Model tank, 48 small road wheel discs, one tyre on each: 144,000 tyres a year.

- Rim: zinc, 43.4 mm across and 4 mm wide. A ridge round its middle is 0.5 mm high, 1.4 mm wide at the foot and 0.6 mm at the top.
- Outside diameter when fitted: 50 ± 1 mm, to scale.
- Neighbouring discs stand 4.8 mm apart, middle to middle, and overlap; their tyres mustn't rub.
- The next wheel's hub comes as close as 26.0 mm to this wheel's axis.
- The tyre runs on metal track links and is pushed sideways by their guide horns. It must stay on without glue.
- Up to 70 N may land on one wheel.
- Floors, lawns and gravel, outdoors.

To hold without glue, the tyre has to grip its rim by stretch. It is pressed from natural rubber with a 42.4 mm bore, 1 mm under the rim, which stretches the bore by 2.4%.

A groove 0.5 mm deep takes the rim's ridge and stops the horns from pushing the tyre off. It is shallow and has sloping sides, so the moulding strips off its core.

Moulded at 50 mm, the tyre grows to 50.9 mm on the rim. That is only 0.1 mm inside the scale tolerance, so the first mouldings must be measured on the rim, and 0.6 mm clear of the next hub. A width of 4 mm matches the rim and leaves 0.8 mm to the next tyre. The outer edges are rounded by 0.7 mm, so a horn meets no sharp corner.

CAD program (CadQuery, mm):

```python
"""Tyre."""

import cadquery as cq

WHEEL_D = 50
RIM_D = 43.4
TYRE_W = 4
TYRE_STRETCH, RIM_RIDGE = 1, 0.5


def spun(*profile):
    """A solid turned about z from (radius, z) corners."""
    return cq.Workplane("XZ").polyline(profile).close().revolve(360, (0, 0), (0, 1))


r = (RIM_D - TYRE_STRETCH) / 2
tyre = (
    cq.Workplane("XY")
    .cylinder(TYRE_W, WHEEL_D / 2)
    .edges("%CIRCLE")
    .fillet(0.7)
    .cut(
        spun(
            (0, -TYRE_W),
            (r, -TYRE_W),
            (r, -0.7),
            (r + RIM_RIDGE, -0.3),
            (r + RIM_RIDGE, 0.3),
            (r, 0.7),
            (r, TYRE_W),
            (0, TYRE_W),
        )
    )
)

result = tyre
```
